A robot exhibit sits on a welded steel cabinet. This is the crosswise member that joins two of its corner posts, at the bottom and at the top, front and rear.

- The posts are 40 mm square steel tube, and the clear gap between them is 1,050 mm.
- Outer faces must be flush with the posts, as a back sheet and the seat sheet lie against them.
- Worst load: a 46 kg equipment tray slides out over the lower rear member. It then presses with 240 N at each of two points, 200 mm either side of the middle.
- Sag under that load below 1 mm, so that the tray keeps sliding.
- Indoor use, painted with the frame.
- 40 a year.

The member has to span 1,050 mm, lie flush with 40 mm posts and hardly sag. A 40 × 40 × 2 mm square tube in S235 does all three, and it welds to the posts with plain square ends.

The tray's two loads bend it by 240 N × 325 mm = 78 N m. With a section modulus of about 3.5 cm³ that is 22 MPa, far below the steel's 235 MPa. The sag is about 0.6 mm, so stiffness decides and not strength, and 2 mm of wall is enough.

It is sawn to length and gets no holes. That makes front, rear, top and bottom one and the same piece, which can't be welded in the wrong way round. Powder coating follows once the frame is welded.

The part in OpenSCAD (millimetres):

```openscad
// Long rail.

$fn = 96;

SEAT_HALF = 565;
TUBE = 40;
TUBE_WALL = 2;
LONG_RAIL = 2 * (SEAT_HALF - TUBE);

// A centred square with corners of radius r.
module rounded_square(size, r) {
    offset(r = r)
        square(size - 2 * r, center = true);
}

// A square tube along Y, centred on the origin.
module square_tube(size, wall, length) {
    rotate([90, 0, 0])
        linear_extrude(height = length, center = true)
            difference() {
                rounded_square(size, 2 * wall);
                rounded_square(size - 2 * wall, wall);
            }
}

square_tube(TUBE, TUBE_WALL, LONG_RAIL);
```
